This nut pulls a centrifuge rotor down on its motor's cone and pushes it off again. It lives captive in the hub. Heights are from the seat in the hub's bore.

- Hub, stainless steel: bore 15 mm, flat seat round a 10 mm hole; a snap ring, 13 mm inside, has its lower face at 25.5.
- Motor shaft: M8 thread, ending at 8.5 when the rotor is seated.
- As the rotor is set on the shaft, the nut must be able to ride up on the shaft's end until the cone is within 1 mm of its seat.
- On removal it must meet the ring before its thread lets go.
- Driven from above by a 5 mm hexagon key at 5 N m, thousands of times, without seizing.
- 500 a year.

Length is the size that matters. At 18 mm the nut can rise 7.5 before the ring stops it. That lets it ride on the shaft's end until the cone is about 0.5 from its seat, yet leaves a last part of a turn in the thread to push the hub off.

The body is 14.6 mm across: free in the 15 mm bore, and 0.8 mm a side wider than the ring's opening. From below it is drilled 12 deep and tapped 10, with a 9 mm countersink to find the shaft. The socket, 5.05 across flats, fills the upper 6 mm. Its corners measure 5.8, less than the 6.8 drill, so the broach pushes its chips into open space.

At 5 N m the nut presses with about 5 / (0.2 × 0.008) = 3.1 kN, or 39 MPa on its seat. That is light work for 303, which turns and taps well. Nickel plating guards against galling on the steel shaft.

The model, in FreeCAD:

```python
"""Rotor nut."""

import math

import FreeCAD as App
import Part
from FreeCAD import Vector

EDGE = 0.4
NUT_D = 14.6
NUT_L = 18
NUT_THREAD = 8
NUT_SINK = 9
NUT_TAP_DRILL, NUT_DRILLED, NUT_TAPPED = 6.8, 12, 10
KEY_AF = 5.05  # for a 5 mm hexagon key

nut = Part.makeCylinder(NUT_D / 2, NUT_L)
rims = [e for e in nut.Edges if isinstance(e.Curve, Part.Circle)]
nut = nut.makeChamfer(EDGE / 2, rims)

sink_depth = (NUT_SINK - NUT_THREAD) / 2  # 90 degree countersink
nut = nut.cut(Part.makeCylinder(NUT_THREAD / 2, NUT_TAPPED))
nut = nut.cut(Part.makeCone(NUT_SINK / 2, NUT_THREAD / 2, sink_depth))
nut = nut.cut(Part.makeCylinder(NUT_TAP_DRILL / 2, NUT_DRILLED))

key_r = KEY_AF / 2 / math.cos(math.radians(30))
corners = [
    Vector(key_r * math.cos(math.radians(a)), key_r * math.sin(math.radians(a)), 0)
    for a in range(0, 360, 60)
]
key = Part.Face(Part.makePolygon(corners + [corners[0]]))
nut = nut.cut(key.extrude(Vector(0, 0, NUT_L)))

result = nut.removeSplitter()
Part.show(result)
```
